This part is the back and body of a robot's touch screen, tilted by hand 10° either way between two bracket ears whose inner faces stand 116.8 mm from the middle. With the tilt axis as datum and y up the screen, it takes a display of 205 × 98 × 9 mm centred at y 25, behind a 3 mm front frame of 232 × 122 mm centred at y 30 with M3 threads at x ±108.5, y -23.5 and 83.5, in posts 6 mm long on its back, which lies 7 mm before the axis, and with a rib 4 mm high round the display, 209.6 mm wide outside; knobs with M6 studs squeeze the ears onto it through 1 mm rubber washers, 6 mm stop pins stand at y 20, and a cable plug of 20 × 10 mm enters at y 24. A finger presses with 20 N as high as y 68, the bracket leaves 45 mm behind the axis, and 120 are needed a year.

The finger makes 20 × 0.068 = 1.4 N m about the axis, which the clamped sides must hold. So the tray, with 2.5 mm walls, has a solid block 10 mm thick at each side. Each block takes an M6 brass insert on the axis and a hole, 9 mm deep, for a stop pin; a 12 mm pin then stands out 3 mm to meet its ear.

At 232 mm wide, the housing leaves 0.8 mm to each ear, so the 1 mm washers are squeezed from the start. The body is 17 mm deep, which leaves 17 - 2.5 - 9 = 5.5 mm behind the display. That is too little for the 6 mm picture cable to lie in, so the cables run straight out through the plug's hole.

Four posts take the frame's screws from behind, with sunk heads. Their holes are slots of 3.4 × 4.2 mm that point to the middle, because a sintered part of this length may shrink differently from the frame. The frame's rib needs room between the blocks for the same reason: sintering may err by 0.3%, or 0.3 mm a side on each part, 0.6 mm in all, and blocks of 11 mm would leave the rib only 0.2 mm a side. At 10 mm they stand 212 mm apart and leave it (212 - 209.6) / 2 = 1.2 mm. The holes for the 8 mm inserts are therefore only 9 mm deep, which keeps 1 mm of block behind them. A 30 mm hole passes the plug. Sintered PA12 gives blocks, posts and thin walls in one piece without a mould.

CAD program (CadQuery, mm):

```python
"""Screen housing."""

import math
import cadquery as cq

PLUG_HOLE = 30
PIVOT_Y = 61
SCREEN_W, SCREEN_H, SCREEN_T, SCREEN_Y, SCREEN_R, BEZEL_T = 232, 122, 20, 30, 8, 3
SCREEN_SCREWS = [(x, SCREEN_Y + y) for x in (-108.5, 108.5) for y in (-53.5, 53.5)]
SCREEN_SLOT, SCREEN_SINK = 4.2, (6.5, 6)  # the screws' slots point to the middle, and take up unlike shrinkage of housing and bezel; counterbores to DIN 974
DOWEL_D = 6
TILT_PIN_Y = 20
TILT_PIN_SINK = 9
BLOCK_T = 10  # the side blocks; they leave the rib of the front frame 1.2 a side
BRACKET_Y = 85
METRIC = {3: (0.5, 3.4, 2.5, 5.5), 4: (0.7, 4.5, 3, 7), 5: (0.8, 5.5, 4, 8.5), 6: (1, 6.6, 5, 10), 8: (1.25, 9, 6, 13), 10: (1.5, 11, 8, 16)}
INSERT_L, INSERT_HOLE = {3: 4, 4: 6, 5: 8, 6: 8}, {3: 4, 4: 5.6, 5: 6.4, 6: 8}  # heat-set inserts


def clear(size):
    return METRIC[size][1] / 2


floor, top, wall = -SCREEN_T / 2, SCREEN_T / 2 - BEZEL_T, 2.5

housing = (
    cq.Workplane("XY", origin=(0, SCREEN_Y, floor))
    .rect(SCREEN_W, SCREEN_H)
    .extrude(top - floor)
    .edges("|Z")
    .fillet(SCREEN_R)
    .faces("<Z")
    .edges()
    .fillet(3)
)

blocks = (
    cq.Workplane("XY", origin=(0, 0, floor + wall))
    .pushPoints([(side * (SCREEN_W - BLOCK_T) / 2, TILT_PIN_Y / 2) for side in (-1, 1)])
    .rect(BLOCK_T, TILT_PIN_Y + 14)
    .extrude(SCREEN_T)
)
pocket = (
    cq.Workplane("XY", origin=(0, SCREEN_Y, floor + wall))
    .rect(SCREEN_W - 2 * wall, SCREEN_H - 2 * wall)
    .extrude(SCREEN_T)
    .edges("|Z")
    .fillet(SCREEN_R - wall)
    .cut(blocks)
)
housing = housing.cut(pocket)

bosses = cq.Workplane("XY", origin=(0, 0, floor + 2)).pushPoints(SCREEN_SCREWS).circle(5).extrude(-floor - 1)
sinks = cq.Workplane("XY", origin=(0, 0, floor)).pushPoints(SCREEN_SCREWS).circle(SCREEN_SINK[0] / 2).extrude(SCREEN_SINK[1])
housing = housing.union(bosses).cut(sinks)

for x, y in SCREEN_SCREWS:
    angle = math.degrees(math.atan2(y - SCREEN_Y, x))
    slot = cq.Workplane("XY", origin=(x, y, floor)).slot2D(SCREEN_SLOT, 2 * clear(3), angle).extrude(SCREEN_T)
    housing = housing.cut(slot)

for side in (-1, 1):
    face = cq.Plane.named("YZ", origin=(side * SCREEN_W / 2, 0, 0))
    insert_hole = cq.Workplane(face).circle(INSERT_HOLE[6] / 2).extrude(-side * (INSERT_L[6] + 1))  # 1 mm of the block stays behind it
    dowel_hole = cq.Workplane(face).moveTo(TILT_PIN_Y, 0).circle((DOWEL_D + 0.3) / 2).extrude(-side * TILT_PIN_SINK)
    housing = housing.cut(insert_hole).cut(dowel_hole)

plug_hole = cq.Workplane("XY", origin=(0, BRACKET_Y - PIVOT_Y, floor)).circle(PLUG_HOLE / 2).extrude(SCREEN_T)
result = housing.cut(plug_hole)
```
